- Carries a drone's motor on top of its tubular arm, and holds the plastic pod and lid round the motor.
- Datum: the motor's vertical axis; x runs outward along the arm.
- Below: two clamps at x = ±28 mm, each with M3 bolts at y = ±23.5 mm that come up from underneath.
- Above: the motor base, with four M4 threads on a 35 mm circle at 45° to x. Its lower bearing is flush with the base; the outer ring's face runs from 19 to 22 mm across. A 16 mm clip turns just below it.
- M3 screws hold the pod at (0, ±31) mm from below, and the lid on a 52.4 mm radius at 45° from above.
- The pod's wall leaves a radius of 57.5 mm.
- Cooling air must pass upward into the base, which has four 7 mm air holes at 18.5 mm from the axis, on x and y.
- Load: 108 N upward and 4 N m about the axis.
- 2,000 a year, in mist.

Everything meets in one plane, so a flat laser-cut plate of 6061-T6 does the job. Its body is 70 × 74 mm and covers both clamps. Four 9 mm wide arms reach out to the lid's screws and end at 56.9 mm radius, inside the pod.

Strength doesn't set the thickness. Half the thrust, 54 N, acts on the 15.6 mm from clamp bolts to motor screws. Across the 48 mm of width left at those screws, that gives some 12 MPa at 3 mm. The threads do: 3 mm gives the six M3 holes one diameter of engagement. They are drilled and tapped after cutting.

The clamp bolts are tightened hard, so they get self-clinching nuts in 4.2 mm holes on the upper side.

The middle hole is 19 mm. It supports the bearing's outer ring and leaves the 16 mm clip free to turn. Eight 9 mm holes let the air through: four meet the base's air holes, and four pass beside its 46 mm foot. Each of the base's air holes needs its own: without the one at (-18.5, 0) mm, the plate would shut a quarter of their area. Black anodising protects the plate.

CAD program (build123d, mm):

```python
"""Motor plate."""

import math
from build123d import *

ARMS = (225, 315, 45, 135)        # angles from x of the lid's screws and the motor screws
QUARTERS = (0, 90, 180, 270)
M4_CLEAR = 4.5
CLINCH = {3: (4.2, 6.3, 1.5), 4: (5.4, 7.9, 2), 5: (6.4, 8.7, 2)}   # self-clinching nuts: shank, body, height
CLAMP_BOLT = 23.5
TIP_CLAMPS = (-28, 28)
POD_WELL_Y = 31
COWL_SCREW_R = 52.4
MOUNT_T = 3
MOTOR_BOLTS_D = 35
TUBE_BORE = 19
BASE_VENT_D, BASE_VENT_R = 7, 18.5


def sin(degrees):
    return math.sin(math.radians(degrees))


def cos(degrees):
    return math.cos(math.radians(degrees))


def four(x, y):
    return [(x, y), (-x, y), (-x, -y), (x, -y)]


def turned(points, angles):
    """The points, repeated about the z axis."""
    return [(x * cos(a) - y * sin(a), x * sin(a) + y * cos(a)) for a in angles for x, y in points]


TIP_BOLTS = [(x, y) for x in TIP_CLAMPS for y in (CLAMP_BOLT, -CLAMP_BOLT)]
POD_WELLS = [(0, POD_WELL_Y), (0, -POD_WELL_Y)]
COWL_SCREWS = turned([(COWL_SCREW_R, 0)], ARMS)
MOTOR_BOLTS = turned([(MOTOR_BOLTS_D / 2, 0)], ARMS)
BASE_VENTS = turned([(BASE_VENT_R, 0)], QUARTERS)
MOUNT_TAPS = COWL_SCREWS + POD_WELLS

with BuildPart() as plate:
    with BuildSketch():
        RectangleRounded(2 * TIP_CLAMPS[1] + 14, 2 * POD_WELL_Y + 12, 4)
        with PolarLocations(COWL_SCREW_R - 10, 4, start_angle=45):
            SlotCenterToCenter(20, 9)
        Circle(TUBE_BORE / 2, mode=Mode.SUBTRACT)
        with Locations(*MOTOR_BOLTS):
            Circle(M4_CLEAR / 2, mode=Mode.SUBTRACT)
        with Locations(*TIP_BOLTS):
            Circle(CLINCH[3][0] / 2, mode=Mode.SUBTRACT)
        with Locations(*MOUNT_TAPS):
            Circle(1.5, mode=Mode.SUBTRACT)
        with Locations(*four(14, 28), *BASE_VENTS):
            Circle(BASE_VENT_D / 2 + 1, mode=Mode.SUBTRACT)
    extrude(amount=MOUNT_T)

result = plate.part
```
